Two frame sections of a cleaning robot swing by ±3° against each other. On each side a hinge plate is bolted to the outside of one rail and reaches past the next rail, which pivots on it. Both rails' outer faces are in one plane, so the plate needs a spacer on its fixed side.

- Fixed rail: 55 mm high. Measured back from its end, six M6 bolts cross it at 30, 59 and 146 mm, each 16.5 mm above and below mid height.
- The hinge plate reaches 163 mm back from the rail's end.
- The pivot bush has a 0.9 mm flange that lies between plate and moving rail.
- The moving rail begins 8 mm beyond the fixed one's end and must stay free.
- Outdoors, 400 a year.

The bush flange decides the thickness. It is 0.9 mm, so 1 mm of spacer leaves 0.1 mm of play: the moving rail swings freely, and the plate isn't pushed further out than it has to be.

The spacer covers the whole face that plate and rail share, 163 × 55 mm. Small washers on the bolts would do the same at more effort, six loose pieces on each side, and let the plate bear on spots only. It ends flush with the fixed rail, so nothing reaches the moving one.

It is laser-cut from 5052 sheet with six Ø6.6 holes and 2 mm corners. I anodise it, since powder on both faces would more than double that 0.1 mm.

The model, in OpenSCAD:

```openscad
// Hinge shim. Holds the hinge plate clear of the moving rail
//
// Y runs along the rails toward the moving one, Z is up. The fixed rail ends at y = 8, so its bolts, 30, 59 and 146 back from there,
// are at y = -22, -51 and -138. Its mid height is at z = 177.5.

$fn = 96;

CLEAR_M6 = 6.6;
RAIL_H = 55;
RAIL_TOP = 205;
RAIL_LOW = RAIL_TOP - RAIL_H;
RAIL_Z = RAIL_TOP - RAIL_H / 2;
RAIL_END = 8;
BOLT_ROWS = [RAIL_Z - 16.5, RAIL_Z + 16.5];
BOLT_COLUMNS = [22, 51, 138];
SIDE_LENGTH = 155;
SHIM_T = 1;
CORNER_R = 2;

// The plane along the beam at x, drawn in y and z; it extrudes toward +x.
module flank(x, t) {
    translate([x, 0, 0])
        rotate([90, 0, 90])
            linear_extrude(height = t)
                children();
}

// The rectangle between two pairs of coordinates.
module span(u, v, radius = 0) {
    offset(r = radius)
        translate([u[0] + radius, v[0] + radius])
            square([u[1] - u[0] - 2 * radius, v[1] - v[0] - 2 * radius]);
}

module holes(places, d) {
    for (p = places)
        translate(p)
            circle(d = d);
}

flank(0, SHIM_T)
    difference() {
        span([-SIDE_LENGTH, RAIL_END], [RAIL_LOW, RAIL_TOP], CORNER_R);
        holes([for (y = BOLT_COLUMNS, z = BOLT_ROWS) [-y, z]], CLEAR_M6);
    }
```
